The handle of a changeover switch must rest positively in three positions, 90 degrees apart. This wheel turns with the handle on an 8 mm square shaft. A roller, 8 mm in diameter and 8 mm long, is sprung against it with 58 to 85 N from a fixed direction, 45 degrees above the right-hand horizontal; at rest its axis is 11.5 mm from the shaft's.

Measured from the front face of a steel bracket, the wheel has a chamber 8.4 mm deep and 21.4 mm across. Behind, the shaft passes a 13.5 mm hole, and a sleeve ends at 16 mm; in front it passes a 13.4 mm hole, and a pointer's ring, under the handle, begins at 13 mm. The part must fill that length. With the handle at 0, the middle position, a 3 mm thick lock nose on it reaches into the chamber straight below the shaft, from 8.6 mm radius outwards, and must fit in one position only. 20,000 a year.

Square bore, cam and two long hubs in one piece call for a die casting, and zinc bears a slow greased roller well.

The wheel is 20.6 mm across and 8 mm thick. Three hollows of the roller's own radius are centred at 11.5 mm, so the roller beds fully at each position and must climb 2.8 mm to leave it. The edges between are rounded by 2 mm, so it rolls over them. Under each hollow about 2 mm of metal remains to the corner of the square.

A slot 4 mm wide at the bottom takes the lock's nose. There is only one, so the handle can't go on the wheel a quarter turn out. But the square takes the wheel itself in four positions, and a wheel set wrongly takes the handle with it, which could then stand at 0 with contacts closed. So the wheel must go on with its slot straight down while the switch is open, and the contacts of each switch must be checked at I, 0 and II before it leaves the works.

The 13 mm hubs run 16.1 mm back and 4.7 mm forward, and space the sleeve from the pointer's ring under the handle with 0.1 mm of play at each end. The square core fits at the parting and widens towards both mouths, for draft.

The model, in FreeCAD:

```python
"""Detent wheel, drawn at 0: y is up, and z runs along the shaft toward the handle. The bracket's front face is at z = 40."""

import math

import FreeCAD as App
import Part
from FreeCAD import Vector

DRAFT = 0.6  # on the casting's walls, in degrees
SLOPE = math.tan(math.radians(DRAFT))
DECK_PITCH = 62
SQUARE = 8
SQUARE_R = 1
JOURNAL = 13
THICK = 3
CRANK_FRONT = -5.5
SLEEVE_LENGTH = (DECK_PITCH - THICK) / 2
SLEEVE_FRONT = CRANK_FRONT + SLEEVE_LENGTH
DIAL_BACK = 40
DIAL_INSIDE = 48.4
ROLLER = 8
ROLLER_AT = 11.5
WHEEL_R = 10.3
RIM_FILLET = 2
DETENT_WAY = 45
WHEEL_BACK = DIAL_BACK + 0.2
HUB_BACK = 53
NOSE_IN = 8.6
NOSE_SLOT_W = 4


def polar(r, angle, z):
    return Vector(r * math.cos(math.radians(angle)), r * math.sin(math.radians(angle)), z)


def rim(z, inset):
    """The wheel's outline with the roller's seats, moved into the material by inset."""
    to_fillet = WHEEL_R - RIM_FILLET
    seat_to_fillet = ROLLER / 2 + RIM_FILLET
    spread = math.degrees(math.acos(
        (to_fillet**2 + ROLLER_AT**2 - seat_to_fillet**2) / (2 * to_fillet * ROLLER_AT)))
    r = WHEEL_R - inset
    fillet_r = RIM_FILLET - inset
    seats = [DETENT_WAY - 90, DETENT_WAY, DETENT_WAY + 90]  # the roller's seats at I, 0 and II
    edges = []
    for seat, following in zip(seats, seats[1:] + [seats[0] + 360]):
        centre = polar(ROLLER_AT, seat, z)
        corners = []
        for angle in (seat - spread, seat + spread):
            c = polar(to_fillet, angle, z)
            outer = polar(r, angle, z)
            inner = c + (centre - c) * (fillet_r / seat_to_fillet)
            middle = c + ((outer + inner) * 0.5 - c).normalize() * fillet_r
            corners.append((outer, middle, inner))
        (outer0, middle0, inner0), (outer1, middle1, inner1) = corners
        edges += [
            Part.Arc(outer0, middle0, inner0).toShape(),
            Part.Arc(inner0, polar(ROLLER_AT - ROLLER / 2 - inset, seat, z), inner1).toShape(),
            Part.Arc(inner1, middle1, outer1).toShape(),
            Part.Arc(outer1, polar(r, (seat + following) / 2, z), polar(r, following - spread, z)).toShape(),
        ]
    return Part.Wire(edges)


def nose_slot(z, inset):
    x = NOSE_SLOT_W / 2 + inset
    y0, y1 = -2 * WHEEL_R, 0.5 - NOSE_IN + inset
    return Part.makePolygon([Vector(-x, y0, z), Vector(x, y0, z), Vector(x, y1, z), Vector(-x, y1, z), Vector(-x, y0, z)])


def square_hole(play, r, z):
    half = (SQUARE + play) / 2
    flat = half - r
    bulge = flat + r * math.sqrt(0.5)
    edges = []
    for c, s in ((1, 0), (0, 1), (-1, 0), (0, -1)):
        p0, p1, p2, p3 = [
            Vector(c * x - s * y, s * x + c * y, z)
            for x, y in ((half, -flat), (half, flat), (bulge, bulge), (flat, half))
        ]
        edges += [Part.LineSegment(p0, p1).toShape(), Part.Arc(p1, p2, p3).toShape()]
    return Part.Wire(edges)


def square_core(mouth, parting):
    """Half of the shaft's bore: it fits at the parting, and widens to its mouth."""
    widening = SLOPE * abs(mouth - parting)
    return Part.makeLoft([
        square_hole(0.1 + 2 * widening, SQUARE_R, mouth),
        square_hole(0.1, SQUARE_R - widening, parting),
    ], True, True)


parting, top = WHEEL_BACK, DIAL_INSIDE - 0.2
inset = SLOPE * (top - parting)
wheel = Part.makeLoft([rim(parting, 0), rim(top, inset)], True, True)
# the lock's nose lies here, so the handle fits the wheel one way only
wheel = wheel.cut(Part.makeLoft([nose_slot(parting, 0), nose_slot(top, inset)], True, True))

for start, end in ((parting, SLEEVE_FRONT + 0.1), (top, HUB_BACK - 0.1)):
    length = abs(end - start)
    journal = Part.makeCone(JOURNAL / 2, JOURNAL / 2 - SLOPE * length, length,
                            Vector(0, 0, start), Vector(0, 0, 1 if end > start else -1))
    wheel = wheel.fuse(journal).removeSplitter()
    wheel = wheel.cut(square_core(end, parting))

wheel = wheel.makeFillet(0.3, [
    e for e in wheel.Edges
    if isinstance(e.Curve, Part.Circle) and abs(e.Curve.Radius - JOURNAL / 2) < 0.01
])

result = wheel
Part.show(result)
```
